In a helicopter drone's rotor, two short hinged links keep the swashplate's turning ring in step with the mast, and this piece is the upper end of one. It swings 45 degrees either way on a 2.97 mm brass bush, held between a 4.4 mm boss and a 3.8 mm screw head that stand 6.06 mm apart. An M2 stud joins it to a bought ball-link end with a 4 mm shank, whose butting face is 12 mm from its ball; pivot and ball must be 18.47 mm apart. Everything turns at 2,300 rpm about 14 mm from the mast axis, in sandy air, and slack at the pivot shows up as phase error. Twenty pieces cover a year.

Slack matters more than strength here. At 2,300 rpm and 14 mm the piece feels about 800 m/s², and at 0.7 g that is only 0.6 N. So I mill it from 6061 aluminium and spend the care on the bore.

The bore is reamed to 3 mm and runs the full 6 mm width. With 0.03 mm of clearance on the bush, the link can cock by 0.03 / 6, or 0.3 degrees. The width leaves 0.06 mm end play between boss and screw head.

The length follows from the link: 18.47 − 12 = 6.47 mm from the pivot to a flat end, on which the ball-link end butts. The stud's M2 thread runs from that end into the bore, 5 mm long. The outline tapers from a 3.3 mm radius round the pivot, which leaves a 1.8 mm wall, to about 4.7 mm across at the flat end. Bore and outline come from one side; the thread is tapped in a jig.

CAD program (CadQuery, mm):

```python
"""Follower eye. The top of a follower link: it pivots about z, and its stud leaves along +x."""

import math
import cadquery as cq

SHANK_D = 4
END_L = 12
SWASH_Z = 203
DRIVER_R = 13.8
PIVOT_X = 4.3
PIVOT_Z = 225
ARM_L = 18.5
ARM_DROP = 11
ARM_D = 6
PIVOT_D = 3
PIVOT_L = 6

ARM_WAY = cq.Vector(math.cos(math.radians(ARM_DROP)), 0, -math.sin(math.radians(ARM_DROP)))
ARM_PIVOT, DRIVER_BALL = cq.Vector(-PIVOT_X, 0, PIVOT_Z), cq.Vector(DRIVER_R, 0, SWASH_Z)
ARM_TIP = ARM_PIVOT + ARM_WAY * ARM_L
FOLLOWER_LINK_L = (ARM_TIP - DRIVER_BALL).Length
EYE_DROP = FOLLOWER_LINK_L - END_L
FOLLOWER_EYE = [(0, 0, ARM_D / 2 + 0.3), (EYE_DROP, 0, SHANK_D / 2 + 0.3)]


def follower_eye_outline():
    """The eye's circle and its tangents towards the shank's circle, cut off square at the shank's centre."""
    (_, _, r0), (_, _, r1) = FOLLOWER_EYE
    spread = math.acos((r0 - r1) / EYE_DROP)
    x, y = r0 * math.cos(spread), r0 * math.sin(spread)
    end_y = r1 / math.sin(spread)
    return (
        cq.Workplane("XY")
        .moveTo(x, y)
        .threePointArc((-r0, 0), (x, -y))
        .lineTo(EYE_DROP, -end_y)
        .lineTo(EYE_DROP, end_y)
        .close()
    )


link = follower_eye_outline().extrude(PIVOT_L)
link = link.cut(cq.Workplane("XY").circle(PIVOT_D / 2).extrude(PIVOT_L))
link = link.cut(cq.Workplane("YZ", origin=(0, 0, PIVOT_L / 2)).circle(2 / 2).extrude(EYE_DROP))

result = link
```
